This part turns air pressure into the push that works a tool changer's lock. Distances are from the cylinder's floor with the part drawn back.
- Cylinder: 100 mm bore from 2 to 26 mm; at both ends it widens to 103 mm for the air feeds, and the seal must stay out of there. A bronze bush with a 30 mm bore faces the floor 29 mm away; stroke 20 mm.
- The rod carries a hardened cam: 30 mm socket, 3 mm deep, with its seat at 48 mm. An M12 × 25 screw through 5.5 mm of cam holds it.
- The cam runs in its own guide and takes the side load.
- Bought parts to carry: O-ring 95 × 3 mm; ring magnet 90 × 80 × 3 mm, read through the cylinder wall.
- Something must hold the part while the screw is tightened.
- Up to 7 bar on either side, greased.
- 300 needed a year.

Piston and rod are one piece of 7075-T6, turned and hard anodised, so there is no joint to leak or loosen. Rod, skirt, groove and thread come from one chucking.

The disc is 8 mm thick with 0.5 mm hubs on both sides, which fill the 9 mm left by the stroke. At 7 bar, 5.0 kN acts 20.6 mm outside the rod's surface; over a 94 mm circumference and 9 mm of thickness that is about 81 MPa, low for this alloy.

At 99.5 mm the disc runs clear of the bore, since bush and cam guide it. The seal groove's 95 mm floor squeezes the 3 mm cord by 17 %. The groove lies at 2.1 to 5.9 mm, and at 22.1 to 25.9 mm after the full stroke, so the seal stays in the 100 mm bore. The magnet is let into the rear face, with 2.4 mm of metal between it and the seal groove.

The 29.9 mm rod ends in an M12 thread with 20.5 mm of full depth; the screw reaches 19.5 mm. Two 5 mm holes in the rear face take a pin spanner.

The model, in CadQuery:

```python
"""Piston."""

import math
import cadquery as cq


def tan(degrees):
    return math.tan(math.radians(degrees))


def spaced(first, count):
    return [first + k * 360 / count for k in range(count)]


M12 = (12, 1.75, 10.2)
DRILL_POINT = 140
EDGE = 0.5  # broken edges and the mouths of holes
THREAD_MOUTH = 0.2
TAP_LEAD = 2.5  # pitches that a tap runs on past the full thread
LEAD = 1  # lead-in of pilots and seats
FLANGE_T = 16
STANDOFF = 1
POCKET_DEPTH = FLANGE_T - STANDOFF
BORE_D, STROKE = 100, 20
COVER_SEAT = 6
COVER_Z = -POCKET_DEPTH - COVER_SEAT
PISTON_T, PISTON_HUB_D, PISTON_HUB, PISTON_PLAY = 8, 44, 0.5, 0.5  # bush and cam guide it clear of the bore
PISTON_L = PISTON_T + 2 * PISTON_HUB
PISTON_Z = COVER_Z - STROKE - PISTON_L  # drawn back against the cylinder's floor
ROD_D, ROD_PLAY, ROD_THREAD = 30, 0.1, 20.5  # the coat and the pressing of the bush take 0.06 of this play
SPANNER_R, SPANNER_ANGLES, SPANNER_D, SPANNER_DEPTH = 30, spaced(0, 2), 5, 4  # for the pin spanner that holds the piston
MAGNET_D, MAGNET_BORE_D, MAGNET_T, MAGNET_PLAY = 90, 80, 3, 0.2
PISTON_RING, PISTON_GROOVE_W, PISTON_GROOVE_Z = (95, 3), 3.8, 4
NOSE_ANGLE = 30
CAM_Z = -14
CAM_SOCKET = 12
ROD_END = CAM_Z + CAM_SOCKET - PISTON_Z


def half_section(*points):
    """Half of a turned section through (radius, z) corners."""
    return cq.Workplane("XZ").polyline(points).close()


def point_length(d, point=DRILL_POINT):
    return d / 2 / tan(point / 2)


def tapped_depth(thread, length):
    """How deep the tap goes for this length of full thread."""
    return round(length + TAP_LEAD * thread[1], 1)


def drilled_depth(thread, length):
    """A blind thread is drilled a little deeper than it is tapped."""
    return math.ceil(2 * (tapped_depth(thread, length) + 1.5 * thread[1])) / 2


def hole(*steps, mouth=0, point=DRILL_POINT):
    """The room of a stepped hole that goes down from z = 0; steps: (diameter, depth)."""
    first = steps[0][0] / 2
    points, top = [(0, 0), (first + mouth, 0)], mouth
    for d, depth in steps:
        points += [(d / 2, -top), (d / 2, -depth)]
        top = depth
    points.append((0, -top - round(point_length(steps[-1][0], point), 3)))
    return half_section(*dict.fromkeys(points)).revolve(360, (0, 0, 0), (0, 1, 0))


def tapped(thread, length, mouth=THREAD_MOUTH):
    return hole((thread[0], tapped_depth(thread, length)), (thread[2], drilled_depth(thread, length)), mouth=mouth)


r, rod, hub, groove = (BORE_D - PISTON_PLAY) / 2, (ROD_D - ROD_PLAY) / 2, PISTON_HUB_D / 2, PISTON_RING[0] / 2
back, front = PISTON_HUB, PISTON_HUB + PISTON_T
near, far = PISTON_GROOVE_Z - PISTON_GROOVE_W / 2, PISTON_GROOVE_Z + PISTON_GROOVE_W / 2
inner, outer = (MAGNET_BORE_D - MAGNET_PLAY) / 2, (MAGNET_D + MAGNET_PLAY) / 2
piston = half_section(
    (0, 0), (hub, 0), (hub, back), (inner, back), (inner, back + MAGNET_T), (outer, back + MAGNET_T), (outer, back),
    (r - EDGE, back), (r, back + EDGE), (r, near), (groove, near), (groove, far), (r, far),
    (r, front - EDGE), (r - EDGE, front), (hub, front), (hub, PISTON_L),
    (rod, PISTON_L), (rod, ROD_END - LEAD), (rod - LEAD * tan(NOSE_ANGLE), ROD_END), (0, ROD_END),
).revolve(360, (0, 0, 0), (0, 1, 0))
piston = piston.cut(tapped(M12, ROD_THREAD).translate((0, 0, ROD_END)))

spanner_hole = (
    hole((SPANNER_D, SPANNER_DEPTH))
    .rotate((0, 0, 0), (1, 0, 0), 180)
    .translate((SPANNER_R, 0, back))
)
for angle in SPANNER_ANGLES:
    piston = piston.cut(spanner_hole.rotate((0, 0, 0), (0, 0, 1), angle))

result = piston
```
